- The fixed journal on which a small caster wheel turns. Wheel, washers and this part must go into the fork as one unit.
- Datum: the middle of the wheel, on its axis.
- Rim: acetal, bore 12 mm, 11.8 mm wide; it must spin freely when the axle is tight.
- Washers: one at each end, bore 10.5 mm, 20 mm across, 2 mm thick.
- Fork: legs 16.5 mm apart inside, drawn together by an M6 bolt and nut.
- Wheel load: 12 N at most, running dry at low speed.
- Two a year.

Tightening the axle must not pinch the rim, so the bush has to carry the clamp. I turn it from 6061 with a journal 12.2 mm long. That is 0.4 mm more than the rim, which stays free between the washers. Its diameter of 11.85 mm leaves 0.15 mm of play.

To make one unit, each end has a spigot of 10.4 mm on which a washer is glued. The spigots are 1.8 mm long, 0.2 mm less than the washers, so the fork's legs press on the washers and never on the spigots. The whole stack measures 16.2 mm and slips into the 16.5 mm fork.

The shoulder behind each washer is narrow, about 24 mm², so 1 kN of clamp means 42 MPa. The nut should be snug, not hard. A 6.1 mm bore with a 0.3 mm countersink at each end guides the bolt through.

The model, in OpenSCAD:

```openscad
// Axle bush. The rim runs on it, and a washer is glued on each spigot, so that the wheel goes into the fork as one unit.
//
// z runs along the axle from the end of one spigot; the middle of the wheel is at z = 7.9.

$fn = 96;

CASTER_RIM_W = 11.8;
CASTER_BORE = 12;
CASTER_LEAD_IN = 0.3;
AXLE_BUSH_BORE = 6.1;
AXLE_PLAY = 0.15;
AXLE_FLOAT = 0.4;
SPIGOT_D = 10.4;
SPIGOT_L = 1.8;
AXLE_JOURNAL_L = CASTER_RIM_W + AXLE_FLOAT;
AXLE_BUSH_L = AXLE_JOURNAL_L + 2 * SPIGOT_L;
SLEEVE_EDGE = 0.2;

module bush() {
    bore_r = AXLE_BUSH_BORE / 2;
    spigot_r = SPIGOT_D / 2;
    journal_r = (CASTER_BORE - AXLE_PLAY) / 2;

    rotate_extrude()
        polygon([
            // lower spigot, with its outer edge chamfered
            [bore_r + CASTER_LEAD_IN, 0],
            [spigot_r - SLEEVE_EDGE, 0],
            [spigot_r, SLEEVE_EDGE],
            [spigot_r, SPIGOT_L],
            // journal
            [journal_r, SPIGOT_L],
            [journal_r, SPIGOT_L + AXLE_JOURNAL_L],
            // upper spigot
            [spigot_r, SPIGOT_L + AXLE_JOURNAL_L],
            [spigot_r, AXLE_BUSH_L - SLEEVE_EDGE],
            [spigot_r - SLEEVE_EDGE, AXLE_BUSH_L],
            // bore, with a 45 degree lead-in at each end
            [bore_r + CASTER_LEAD_IN, AXLE_BUSH_L],
            [bore_r, AXLE_BUSH_L - CASTER_LEAD_IN],
            [bore_r, CASTER_LEAD_IN]
        ]);
}

bush();
```
